Right-hand lid of a tilting drone camera; it also carries the module and the idle pivot. Datum: the tilt axis at the camera's middle, x forward, y left, z up, mm.
- It closes a shell at y = −12: 32 × 32 outside, 1.6 wall, corners of 11 behind and 6 in front. Bosses for 2.2 tapping screws at (x, z) = (8, ±11.5), (−11.5, 0).
- Camera module: right side at y = −9.5, x from −8 to 3, M2 threads at (−4.5, ±5.5).
- A 3 mm shoulder screw with M2 thread enters on the axis from the right, as pivot.
- The yoke beside it has a 12 mm boss ending at y = −18.5, and its inner face at −21. A stop there reaches out to y = −18.5 and spans radius 5 to 10, with flanks 46° above and 106° below forward.
- Tilt must stop 34° up and 94° down.
- 300 a year.

The lid is a solid slab, 5.5 mm thick, because it has to swallow screw heads and hold the pivot's thread. In printed PA12 that costs little, and 300 a year would not pay for a mould.

Its outer face lies at y = −17.5, 1 mm clear of the yoke's boss. The outline follows the shell, with edges rounded to 5. All five screw heads sit in counterbores 3.5 deep, below the surface, with 2 mm of nylon under the lid's own screws.

Inside, a pad 2.5 mm high reaches the module's side, so the module is screwed to the lid and wired before the camera is closed. On the axis a 3 mm blind hole, 5.5 deep, takes a brass M2 insert, since a thread in nylon would wear as the pivot is changed.

A lug on the outside, 2.5 high and 12° to each side of forward, meets the yoke's flanks at 34° up and 94° down. It starts at radius 6.5, clear of the boss.

The part in OpenSCAD (millimetres):

```openscad
// Camera lid.

$fn = 96;

M2_CLEAR = 2.4;
M2_SINK_D = 4.4;
LEAD_IN = 0.3;
TILT_LUG_R = [6.5, 10];
TILT_LUG_HALF = 12;
TILT_LUG_H = 2.5;
CAMERA_REAR = -16;
CAMERA_FRONT = 16;
CAMERA_H = 32;
CAMERA_W = 35;
CAMERA_WALL = 1.6;
CAMERA_REAR_R = 11;
CAMERA_FRONT_R = 6;
CAMERA_EDGE_R = 5;
CAMERA_SPLIT = -12;
MODULE_SIZE = 19;
MODULE_REAR = -8;
MODULE_FRONT = 3;
MODULE_SCREWS = [[-4.5, -5.5], [-4.5, 5.5]];
LID_SCREWS = [[8, 11.5], [8, -11.5], [-11.5, 0]];
LID_SEAT = -14;
INSERT_D = 3;
INSERT_L = 4;

eps = 0.01;

function arc(radius, start, end, steps) =
    [for (i = [0:steps]) let (a = start + (end - start) * i / steps) radius * [cos(a), sin(a)]];

// A piece of a ring, between two angles.
module sector(inner, outer, start, end) {
    polygon(concat(arc(outer, start, end, 12), arc(inner, end, start, 12)));
}

// An upright corner of the camera, with its outer edge rounded.
module corner(radius) {
    rotate_extrude()
        polygon(concat(
            [[0, -CAMERA_SPLIT], [radius, -CAMERA_SPLIT]],
            [for (p = arc(CAMERA_EDGE_R, 0, 90, 24))
                p + [radius - CAMERA_EDGE_R, CAMERA_W / 2 - CAMERA_EDGE_R]],
            [[0, CAMERA_W / 2]]
        ));
}

module camera_end() {
    hull()
        for (side = [-1, 1]) {
            translate([CAMERA_FRONT - CAMERA_FRONT_R, side * (CAMERA_H / 2 - CAMERA_FRONT_R), 0])
                corner(CAMERA_FRONT_R);
            translate([CAMERA_REAR + CAMERA_REAR_R, side * (CAMERA_H / 2 - CAMERA_REAR_R), 0])
                corner(CAMERA_REAR_R);
        }
}

module screw_hole() {
    cylinder(d = M2_CLEAR, h = CAMERA_W / 2);
    translate([0, 0, -LID_SEAT])
        cylinder(d = M2_SINK_D, h = CAMERA_W / 2 + LID_SEAT + eps);
}

module insert_hole() {
    depth = INSERT_L + 1.5;
    translate([0, 0, CAMERA_W / 2 - depth])
        cylinder(d = INSERT_D, h = depth + eps);
    translate([0, 0, CAMERA_W / 2 - LEAD_IN])
        cylinder(r1 = INSERT_D / 2, r2 = INSERT_D / 2 + LEAD_IN + eps, h = LEAD_IN + eps);
}

// Drawn with the outside of the lid up, then turned to the camera's right.
rotate([90, 0, 0])
    difference() {
        union() {
            camera_end();

            // tilt stop
            translate([0, 0, CAMERA_W / 2 - eps])
                linear_extrude(TILT_LUG_H + eps)
                    sector(TILT_LUG_R[0], TILT_LUG_R[1], -TILT_LUG_HALF, TILT_LUG_HALF);

            // pad for the camera module
            pad_h = CAMERA_H - 2 * CAMERA_WALL - 1.4;
            translate([MODULE_REAR, -pad_h / 2, MODULE_SIZE / 2])
                cube([MODULE_FRONT - MODULE_REAR, pad_h, -CAMERA_SPLIT - MODULE_SIZE / 2 + eps]);
        }

        for (p = concat(LID_SCREWS, MODULE_SCREWS))
            translate(p) screw_hole();

        insert_hole();
    }
```
